In an outer-rotor motor the wound stator, 50 mm long with a 70 mm bore, must be carried on a fixed 30 mm h6 steel shaft and held against 40 N m, without any play up to 85 °C. Measured along the shaft from its shoulder, the stator runs from −5 to 45 mm, an 8 × 7 mm key 32 mm long is centred at 20 mm with its top 18 mm from the axis, the windings begin 41 mm from the axis, and a turning sleeve 62 mm across reaches back to 43 mm, with a turning cover at 52 mm. The stator's bore has a notch opposite the key to set its angle, and 1,200 are needed a year.

Aluminium is light and leads heat from the stator to the shaft, but it grows more than steel. From 20 to 85 °C the fit loosens by 11.6 × 10⁻⁶ × 30 × 65 = 0.023 mm. So I shrink the hub on: a 29.93 H7 bore is at least 0.036 mm tight when cold and 0.013 mm at 85 °C. At 180 °C the bore opens by 0.11 mm and slides over the shaft.

The key is the second safeguard. 40 N m at 15 mm is 2.7 kN, or 37 MPa on the keyway's flank. The keyway is broached with 0.3 mm over the key.

The seat is turned to 69.94 mm, because shrinking swells it and the stator's bond still needs room. A 76 mm flange, 3 mm thick, stops the stator at 45 mm and stays 3 mm inside the windings. A 66 mm recess behind it clears the turning sleeve by 2 mm all round. A reamed hole opposite the keyway takes a 4 mm pin for the notch. Bore and seat are turned in one chucking.

The model, in CadQuery:

```python
"""Stator hub. z runs along the shaft, whose shoulder lies at z = 36."""

import cadquery as cq

CLAMP_T = 40
SHAFT_D = 30
COLLAR_TO = 36
KEY_W = 8
KEY_ROOF = 18.3
HUB_D, HUB_LENGTH, HUB_FLANGE_D, HUB_FLANGE_T, HUB_ROOM_D = 70, 40, 76, 3, 66
HUB_BORE, HUB_SEAT = SHAFT_D - 0.07, HUB_D - 0.06  # shrunk on at 180 C, the hub stays tight in a warm motor; its seat swells by that, and keeps room for the stator's bond
HUB_PIN_D = 4
KEY_Z = (-CLAMP_T / 2, COLLAR_TO + HUB_LENGTH / 2)
STACK = 50
STACK_Z = 31
STACK_TO = STACK_Z + STACK  # the stator stops on the flange here
LEAD_IN = 0.5
HUB_TO = COLLAR_TO + HUB_LENGTH


def hub_profile():
    bore, seat, flange, room, end, c = HUB_BORE / 2, HUB_SEAT / 2, HUB_FLANGE_D / 2, HUB_ROOM_D / 2, STACK_TO + HUB_FLANGE_T, LEAD_IN
    return [(bore, COLLAR_TO + 1), (bore + 1, COLLAR_TO), (seat - 1, COLLAR_TO), (seat, COLLAR_TO + 1), (seat, STACK_TO), (flange - c, STACK_TO), (flange, STACK_TO + c), (flange, end - c), (flange - c, end),
            (room, end), (room, HUB_TO), (bore + 1, HUB_TO), (bore, HUB_TO - 1)]


def make_stator_hub():
    hub = cq.Workplane("XZ").polyline(hub_profile()).close().revolve(360, (0, 0), (0, 1))
    keyway = (
        cq.Workplane("XY", origin=(0, 0, COLLAR_TO))
        .box(KEY_ROOF, KEY_W, HUB_LENGTH, centered=(False, True, False))
    )
    pin_hole = (
        cq.Workplane("YZ", origin=(-HUB_D / 2, 0, KEY_Z[1]))
        .circle((HUB_PIN_D - 0.02) / 2)
        .extrude((HUB_D - SHAFT_D) / 2 + 1)
    )
    return hub.cut(keyway).cut(pin_hole)


result = make_stator_hub()
```
